Under the nose of a classroom robot hangs a flat line sensor in a two-part case, and this is the part that faces the dusty floor, about 18 mm below the case's seam. From the middle of the seam, with y to the rear, it meets an upper half of 74 × 26 mm with 3.2 mm corners, and a 70.8 × 22.8 mm board, 1.2 mm thick, that lies half in each part and looks down with sensors at x = ±9 and ±27, y = −7.5 mm. Two 2 × 8 mm thread-forming screws at (±31, 5) close the case from below, and two M4 × 16 screws at (±8, 2) hang it on threads that run from 6 to 9.8 mm above the seam; 50,000 a year.

The M4 × 16 screws settle the depth. With their heads on an underside 6 mm below the seam, they reach 10 mm above it and use the whole thread.

It is a moulded ABS tray with 1.4 mm walls, drafted by 1° and parted at the seam. The walls hold the board's edge with 0.2 mm of play.

Solid posts of 7.6 mm surround the M4 holes and rise to the board's underside. The clamping force goes up through them and not through the thin floor.

At the two case screws, 4.3 mm wells sink the heads fully, so that nothing there catches on the floor. The bosses round these wells also support the board near its ends.

Each sensor looks through its own 9 × 5 mm window. The floor between the windows stays closed.

The model, in CadQuery:

```python
"""Floor sensor bottom."""

import cadquery as cq

GRID = 8
DRAFT, FINE_DRAFT = 1, 0.6
SIDES = (1, -1)
SMALL_WALL = 1.4
SMALL_BOARD = 1.2
FLOOR_HALF = 37
FLOOR_DEPTH = 13
FLOOR_HEIGHT = 6
FLOOR_R = 3.2
FLOOR_MOUNTS, FLOOR_SCREWS, FLOOR_SEAT = [(s * GRID, 2) for s in SIDES], [(s * 31, 5) for s in SIDES], -3.4
FLOOR_EYES = [(x, -7.5) for x in (-27, -9, 9, 27)]
TAP_CLEAR = 2.3
TAP_HEAD = 4.2


def posts(points, diameter, z0, z1, draft=0):
    """Round bosses or holes of that diameter at z0, which narrow toward z1 by the draft."""
    return (
        cq.Workplane("XY", origin=(0, 0, z0))
        .pushPoints(points)
        .circle(diameter / 2)
        .extrude(z1 - z0, taper=draft)
    )


SMALL_FACE = SMALL_BOARD / 2


def floor_edge(inset=0):
    return (
        cq.Sketch()
        .rect(2 * (FLOOR_HALF - inset), 2 * (FLOOR_DEPTH - inset))
        .vertices()
        .fillet(FLOOR_R - inset)
    )


def drafted(inset, height, radius):
    """A drafted block below z = 0, with the corner round its floor rounded."""
    return (
        cq.Workplane("XY")
        .placeSketch(floor_edge(inset))
        .extrude(-height, taper=DRAFT)
        .faces("<Z")
        .edges()
        .fillet(radius)
    )


# Half of a small case, open at z = 0
bottom = drafted(0, FLOOR_HEIGHT, 1).cut(
    drafted(SMALL_WALL, FLOOR_HEIGHT - SMALL_WALL, SMALL_WALL / 2)  # rounded inside by half the wall
)

# Wells for the heads of the case screws, with the bosses on which the board lies
bottom = (
    bottom.union(posts(FLOOR_SCREWS, TAP_HEAD + 2.6, 1 - FLOOR_HEIGHT, -SMALL_FACE, DRAFT))
    .cut(posts(FLOOR_SCREWS, TAP_HEAD + 0.1, -FLOOR_HEIGHT, FLOOR_SEAT, FINE_DRAFT))
    .cut(posts(FLOOR_SCREWS, TAP_CLEAR, FLOOR_SEAT, 0))
)

bottom = (
    bottom.union(posts(FLOOR_MOUNTS, 7.6, 1 - FLOOR_HEIGHT, -SMALL_FACE, DRAFT))
    .cut(posts(FLOOR_MOUNTS, 4.35, 0, -FLOOR_HEIGHT, FINE_DRAFT))
)

eyes = (
    cq.Workplane("XY", origin=(0, 0, -FLOOR_HEIGHT))
    .pushPoints(FLOOR_EYES)
    .rect(9, 5)
    .extrude(SMALL_WALL)
    .edges("|Z")
    .fillet(1)
)

result = bottom.cut(eyes)
```
